- Closes the back of a teaching robot's 60 x 60 mm body, lets a USB lead in and steadies an upright guide inside.
- Sizes run from the centreline (x, positive to the robot's own left) and from the underside (h).
- USB mini-B socket just inside, its axis at x -7.5, h 24.6. Plug boots measure up to 11 mm wide and 9 mm high.
- Guide: a tenon 3 mm thick and 12 mm high, centred at x 22, h 28, reaching 3 mm back from the wall's inner face. It pushes up with about 10 N.
- Lid and floor, 3 mm thick, leave gaps 12.1 mm wide and 3 mm deep at x ±12.
- Side walls, 3 mm thick, leave gaps 10.9 mm high and 3 mm deep at h 19.2 and 40.8, with M2 nuts behind at x ±28.1.
- It must come off for repairs. Dry rooms, 300 a year, no tooling.

Two openings and a jointed edge are all that this wall needs, so it is one laser cut in 3 mm MDF, flush with the neighbours' 3 mm gaps.

The USB window is 12 x 10 mm, centred on the socket's axis. That leaves the largest boot 0.5 mm on every side. Its corners have a 1.5 mm radius, which a square-cornered boot clears by less than 0.1 mm, and only if it is centred.

The guide's tenon gets a mortise of 3.2 x 12.2 mm, loose enough to push the wall on by hand. It lies 3.4 mm from the nearest edge notch, and the 10 N bears on its upper end, where the wood runs on to the lid.

The edge has 11.9 mm tabs toward lid and floor and 10.7 mm tabs toward the sides, each with 0.2 mm of play. Four 2.2 mm screw holes line up with the nuts, so the wall comes off without glue to break.

The model, in CadQuery:

```python
"""Rear plate."""

import cadquery as cq

SHEET = 3
WIDTH = 60
HEIGHT = 60
PLAY = 0.2  # of each finger in its gap
FINGER_X = WIDTH / 5
FINGER_Z = (HEIGHT - 2 * SHEET) / 5
M2_HOLE = 2.2
EDGE_WEB = 0.8  # the least that the beam leaves whole, which sets the box screws 0.4 in from the middle of the side plates
EDGE_SCREW_X = WIDTH / 2 - EDGE_WEB - M2_HOLE / 2
END_SCREW_H = (HEIGHT / 2 - FINGER_Z, HEIGHT / 2 + FINGER_Z)
BOARD_THICK = 1.6
SPACER_LONG = 15
BOARD_H = 2 * SHEET + SPACER_LONG
USB_X, USB_AXIS, USB_WINDOW = -7.5, 2, (12, 10)  # takes the boot of a USB mini-B plug
GUIDE_X = 22
GUIDE_TAB, GUIDE_TAB_H = 12, 28
SIDES = (1, -1)  # left, right


def end_outline():
    """Face and rear: x across, y up."""
    return (
        cq.Workplane("XY")
        .box(WIDTH, HEIGHT, SHEET, centered=(True, False, False))
        .center(0, HEIGHT / 2)
        .rarray(2 * FINGER_X, HEIGHT, 3, 2)
        .rect(FINGER_X + PLAY / 2, 2 * SHEET)
        .cutBlind(SHEET)
        .rarray(WIDTH, 2 * FINGER_Z, 2, 3)
        .rect(2 * SHEET, FINGER_Z + PLAY / 2)
        .cutBlind(SHEET)
        .center(0, -HEIGHT / 2)
        .pushPoints([(side * EDGE_SCREW_X, h) for side in SIDES for h in END_SCREW_H])
        .circle(M2_HOLE / 2)
        .cutBlind(SHEET)
    )


usb_window = (
    cq.Workplane("XY")
    .box(*USB_WINDOW, SHEET, centered=(True, True, False))
    .edges("|Z")
    .fillet(1.5)
    .translate((USB_X, BOARD_H + BOARD_THICK + USB_AXIS, 0))
)

plate = (
    end_outline()
    .cut(usb_window)
    .moveTo(GUIDE_X, GUIDE_TAB_H)  # mortise of the key guide
    .rect(SHEET + PLAY, GUIDE_TAB + PLAY)
    .cutBlind(SHEET)
)

result = plate
```
